Under each rotor hangs a round motor pod with its controller inside. The pod's mouth faces down and needs a cover that also carries a navigation lamp.

Measure from the pod's axis at the mouth, x outward along the arm. The pod is 63 mm outside and 59 inside. Two M2.5 threads sit at y ±27.5, in bosses of 7 mm diameter. The lamp's lens has an oval rim of 22 x 38 mm centred at x 19.5 and goes on from below. Its light comes from a 14 x 28 mm board, its corners rounded to 2 mm, on the cover's inner side, and two 2.2 mm screws at y ±10.5 pass through board and cover into the lens.

The pod is open to the arm, so damp gets in. Water must collect well below the controller and run out. Nothing below the pod limits the depth. Inboard, the arm's clamp begins at x -32 and reaches 13 mm below the mouth. The cover carries only its own weight, the lamp and vibration. Four per aircraft make 600 a year.

Water sets the shape: it needs a low point, so I give the cover a hollow fin that opens into the pod and reaches 34 mm below the plate. A 2.5 mm hole at its tip lets the water out.

A hollow, tapering fin on a flat disc suits sintering in PA12, which needs neither a mould nor supports. Its walls are 1.6 mm at the tip's floor and up to about 2.3 mm where the inboard side leans. The disc is 63 mm across and 2 mm thick, flush with the pod, with its lower edge chamfered.

Four short arcs, 58.5 mm across and 1.5 mm high, centre it in the 59 mm mouth. They are interrupted where the screw bosses and the lamp board lie. The light passes through an opening of 13 x 15.5 mm, smaller than the board, so the board has a rim to rest on. The fin sits inboard of the axis, clear of the lens.

The model, in CadQuery:

```python
"""Pod cover."""

import cadquery as cq

POD_D = 63
POD_WALL = 2
COVER_SCREWS, COVER_T = [(0, -27.5), (0, 27.5)], 2
FIN_ROWS = [(0, -30, -2, 20), (7, -25, -2.5, 18), (16, -18, -3, 16), (34, -12, -4, 14)]  # depth, x from, x to, width; the first row is drawn 1 further outward
LENS_X = 19.5
LENS_SCREWS = [(0, -10.5), (0, 10.5)]
LAMP_BOARD = (14, 28, 1)
DRAIN_X, DRAIN_D = -8, 2.5  # the pod is open to the arm, so it drains at the fin's tip and its controller is potted


def fin(wall):
    rows = []
    for depth, x0, x1, width in FIN_ROWS:
        z = -COVER_T - depth + (COVER_T * bool(wall) + 0.5 if depth == 0 else wall)
        x = (x0 + x1) / 2 + 1 * (depth == 0)
        row = cq.Sketch().rect(x1 - x0 - 2 * wall, width - 2 * wall).vertices().fillet(3 - wall)
        outline = row.reset().faces().val().outerWire()
        rows.append(outline.moved(cq.Location(cq.Vector(x, 0, z))))
    return cq.Workplane(obj=cq.Solid.makeLoft(rows))


cover = cq.Workplane("XY").circle(POD_D / 2).extrude(-COVER_T).faces("<Z").edges().chamfer(0.8)

pilot = (  # pilot in the pod's mouth
    cq.Sketch()
    .circle(POD_D / 2 - POD_WALL - 0.25)
    .circle(POD_D / 2 - POD_WALL - 1.5, mode="s")
    .rect(POD_D, 34, mode="s")
    .rect(22, POD_D, mode="s")
)
cover = cover.union(cq.Workplane("XY").placeSketch(pilot).extrude(1.5))

cover = cover.union(fin(0)).cut(fin(1.6))

screws = cq.Workplane("XY").pushPoints(COVER_SCREWS).circle(1.45).extrude(-COVER_T)
lens = (
    cq.Workplane("XY", origin=(LENS_X, 0, 0))
    .rect(LAMP_BOARD[0] - 1, 15.5)
    .extrude(-COVER_T)
    .edges("|Z")
    .fillet(1.5)
)
lens_screws = (
    cq.Workplane("XY", origin=(LENS_X, 0, 0))
    .pushPoints(LENS_SCREWS)
    .circle(1.25)
    .extrude(-COVER_T)
)
drain = (
    cq.Workplane("XY", origin=(DRAIN_X, 0, -COVER_T - FIN_ROWS[-1][0]))
    .circle(DRAIN_D / 2)
    .extrude(3)
)

result = cover.cut(screws).cut(lens).cut(lens_screws).cut(drain)
```
